Small knob for lifting egg cups, and the tray that holds them, out of a steaming pan. Each pan has five, so 250,000 a year.

Datum: the face that the knob stands on, at its axis. On a cup this is a flat land about 10 mm wide round a 4.5 mm hole. A steel M4 stud passes down through it. The stud's head is knurled, and must be held fast inside the knob against the pull and against the tightening of the nut below: 6 mm across, 8 mm long from the datum up, waisted to 4.5 mm between 3 and 5 mm up.

The next cup's rim passes 11 mm from the axis. The lid's glass is 22 mm up at the axis and falls to 19 mm at 9.5 mm out; a vent may stand 0.5 mm below it, and the lid has about a millimetre of play.

The pull is 10 N at most. The knob sits in steam at 100 °C for seven minutes, and then bare fingers pinch it briefly.

Fingers on something fresh from steam call for a poor conductor that keeps its shape at 100 °C. Phenolic does both, up to about 150 °C, and at 250,000 a year it is compression moulded straight over the stud. It flows into the stud's waist, which takes the pull, and into the knurl, which keeps the stud from turning.

Phenolic only slows the heat, though. The knob leaves the steam at about 100 °C, and plastic held for the few seconds of a lift should be no hotter than about 75 °C, so it misses by about 25 °C and can burn bare fingers. Another solid plastic would do little better, and no shape stays cooler, since the whole knob stands in the steam.

No cure for the bare-fingered pinch lies within the brief, so the lead engineer must choose before the knob is made. Either the pan's instructions call for a dry oven glove on the knobs until they have cooled below 75 °C, or the pan comes with a lifter that clamps the knobs' heads, for use until then. A mere hook under the head would not do, since a cup hangs to one side of its knob and would tip. The glove is the simpler, as it adds only a line to the instructions, and is what this design recommends.

The model below shows the stud's head smooth, without the knurl.

The head is 19 mm across, 1.5 mm clear of the next cup's rim. The stem is 12 mm at the foot, leaving 3 mm of phenolic round the stud's head and an overhang of about 3 mm for the fingertips.

The knob is 18 mm high, and its crown slopes off toward the edge because the glass above slopes too. That keeps about 3 mm below glass and vent when everything is centred.

The mould parts at the head's widest line, 13.5 mm up. The stem widens by 1.5° toward that line, so it draws out of the lower half.

The model, in FreeCAD:

```python
"""Knob."""

import FreeCAD as App
import Part
from FreeCAD import Vector
from math import radians, sin, tan

KNOB_D, KNOB_H, KNOB_CROWN, CROWN_R, KNOB_EDGE = 19, 18, 4.5, 12, 1.5
STEM_D, STEM_H, STEM_DRAFT, NECK_R = 12, 10, 1.5, 3
INSERT_D, INSERT_L, INSERT_WAIST = 6, 8, 4.5


def shape(rows):
    """The face inside rows, closed from the last to the first."""
    points = [Vector(row[0], 0, row[1]) for row in rows]
    curves = []
    start = points[0]
    for i in range(1, len(rows) - 1):
        corner, radius = points[i], rows[i][2]
        if radius:
            back = (points[i - 1] - corner).normalize()
            ahead = (points[i + 1] - corner).normalize()
            inward = (back + ahead).normalize()
            half = back.getAngle(ahead) / 2
            first = corner + back * (radius / tan(half))
            middle = corner + inward * (radius / sin(half) - radius)
            last = corner + ahead * (radius / tan(half))
            curves += [Part.LineSegment(start, first), Part.Arc(first, middle, last)]
            start = last
        else:
            curves.append(Part.LineSegment(start, corner))
            start = corner
    curves += [Part.LineSegment(start, points[-1]), Part.LineSegment(points[-1], points[0])]
    return Part.Face(Part.Wire([curve.toShape() for curve in curves]))


def make_insert():
    base = Vector(0, 0, INSERT_L * 3 / 8)
    groove = Part.makeCylinder(INSERT_D, INSERT_L / 4, base).cut(
        Part.makeCylinder(INSERT_WAIST / 2, INSERT_L / 4, base)
    )
    return Part.makeCylinder(INSERT_D / 2, INSERT_L).cut(groove)


neck, widest = STEM_D / 2 + STEM_H * tan(radians(STEM_DRAFT)), KNOB_H - KNOB_CROWN
profile = shape([(0, 0), (STEM_D / 2, 0, 0), (neck, STEM_H, NECK_R), (KNOB_D / 2, widest - 1, KNOB_EDGE),
                 (KNOB_D / 2, widest + 1, KNOB_EDGE), (KNOB_D / 5, KNOB_H, CROWN_R), (0, KNOB_H)])
knob = profile.revolve(Vector(0, 0, 0), Vector(0, 0, 1), 360).cut(make_insert())

result = knob
Part.show(result)
```
